A mower's cutter hangs from a cross beam, a 90 mm square aluminium box, which drops over a steel head on the machine. This part is fixed to the beam's rear face and reaches down behind the head; a mate does the same in front. Take x from the middle, y rearward and z up from the beam's upper rear edge. The head is 280 mm wide down to z = -160 and wider below, its rear face lies at y = 0, and two M16 bolts cross it at x = ±115, z = -215. Behind the beam, coupler nuts reach down to z = -14, and hose fittings hang from y = 19 on. If one end of the cutter stands on a bank, both plates together pass 3.4 kNm about the y axis. It stays outdoors; 100 a year.

I use a flat aluminium plate, laser cut, since it has to weld to an aluminium beam and nothing asks for a bend.

It is 284 mm wide, 2 mm beyond the head's upper part on each side. It starts at z = -28, below the coupler nuts, and so overlaps the beam by 62 mm, with its edges free for welding. It ends at z = -240, 25 mm below the bolts' centres.

The moment gives 3.4 kNm / 0.23 m = 14.8 kN at each bolt, half of it in this plate. At 12 mm thickness the hole bears 7,400 / (16 × 12) = 39 MPa. The plate also stays 7 mm clear of the hose fittings.

The holes are 17.5 mm, so the bolts go in without forcing, and 14 mm radii take off the corners.

The part in CadQuery (millimetres):

```python
"""Saddle plate, behind the beam. x and z run from the beam's upper rear edge, but y = 0 is the plate's own rear face, 12 mm behind that edge."""

import cadquery as cq

HEAD_BOLT_X = 115
HEAD_BOLT_Z = -215
CENTRE_T = 12

CLEAR = {3: 3.4, 4: 4.5, 5: 5.5, 6: 6.6, 8: 9, 10: 11, 12: 13.5, 14: 15.5, 16: 17.5}
HEAD_BOLTS = [(-HEAD_BOLT_X, HEAD_BOLT_Z), (HEAD_BOLT_X, HEAD_BOLT_Z)]

result = (
    cq.Workplane("XZ")
    .polyline([(142, -240), (142, -28), (-142, -28), (-142, -240)])
    .close()
    .extrude(CENTRE_T)
    .edges("|Y")
    .fillet(14)
    .faces("<Y")
    .workplane(origin=(0, 0, 0))
    .pushPoints(HEAD_BOLTS)
    .hole(CLEAR[16])
)
```
